All cables and air enter a robot's base at the back, through this part. Datum: centre line and underside of the base.

- It closes a window 114 mm wide, from 28 to 200 mm high. Six M4 threads lie at 64 mm either side, at heights 24, 113 and 202. A foam seal is sunk in the base round the window, in a 4 mm wide rebate.
- It must make electrical contact with the base.
- A heavy-duty socket: flange 43 × 113 mm, opening 35 × 86 mm, four M4 screws on 32 × 103 mm.
- Two bulkhead air unions with M12 thread and 14 mm hexagons.
- A battery pack, 48 × 108 mm, that must come out alone, on a cover of 66 × 138 mm with four M4 screws on 40 × 126 mm.
- The base's rear face is 156 mm wide and about 225 mm high.

Dusty indoor use; 150 a year.

Eight screws have to hold in the plate itself, so thickness comes from the thread: 4 mm gives M4 between five and six turns in steel, with no nuts to drop inside the base. S235 is laser cut to 140 × 198 mm, tapped, tumbled and zinc plated. Zinc is left unpainted, and the seal is sunk, so the plate sits metal to metal on the base and earths through its rim.

Layout is a matter of fitting three things side by side. Seen from inside, the socket stands left, centred 38 mm from the middle at height 132. The battery opening, 54 × 114 mm, is on the right, with 3 mm round the pack. Between socket flange and battery cover 8.5 mm remain.

The air unions go in 12.4 mm holes below the socket, at heights 42 and 62. The upper one's hexagon still clears the socket flange.

The part in OpenSCAD (millimetres):

```openscad
// Connector plate, lying on its outer face: x runs across from the base's centre line, as seen from inside, and y up from its underside.

$fn = 96;

CLEAR = 4.5;  // M4 clearance
THREAD = 4;

SHEET = 4;
PANEL = [-70, 14, 70, 212, 6];  // connector plate
PANEL_SCREWS = [for (y = [-64, 64], z = [24, 113, 202]) [y, z]];
// size 16B heavy-duty connector
MAIN_SOCKET = [-38, 132];
MAIN_SCREWS = [32, 103];
MAIN_CUTOUT = [35, 86];
AIR_INLETS = [[-47, 42], [-47, 62]];
HATCH_WINDOW = [-2, 39, 52, 153, 3];
HATCH_SCREWS = corners(40, 126, [25, 96]);
PANEL_THREADS = concat(corners(MAIN_SCREWS[0], MAIN_SCREWS[1], MAIN_SOCKET), HATCH_SCREWS);  // socket and cover screws

function corners(length, width, about = [0, 0]) =
    [for (c = [[-1, -1], [1, -1], [1, 1], [-1, 1]]) about + [c[0] * length / 2, c[1] * width / 2]];

// A rounded rectangle from [u0, v0, u1, v1, r].
module oblong(b) {
    r = b[4];
    translate([b[0] + r, b[1] + r])
        offset(r = r)
            square([b[2] - b[0] - 2 * r, b[3] - b[1] - 2 * r]);
}

module holes(d, points) {
    for (at = points)
        translate(at) circle(d = d);
}

linear_extrude(height = SHEET)
    difference() {
        oblong(PANEL);
        translate(MAIN_SOCKET)
            offset(r = 2)
                square([MAIN_CUTOUT[0] - 4, MAIN_CUTOUT[1] - 4], center = true);
        oblong(HATCH_WINDOW);
        holes(CLEAR, PANEL_SCREWS);
        holes(12.4, AIR_INLETS);
        holes(THREAD, PANEL_THREADS);
    }
```
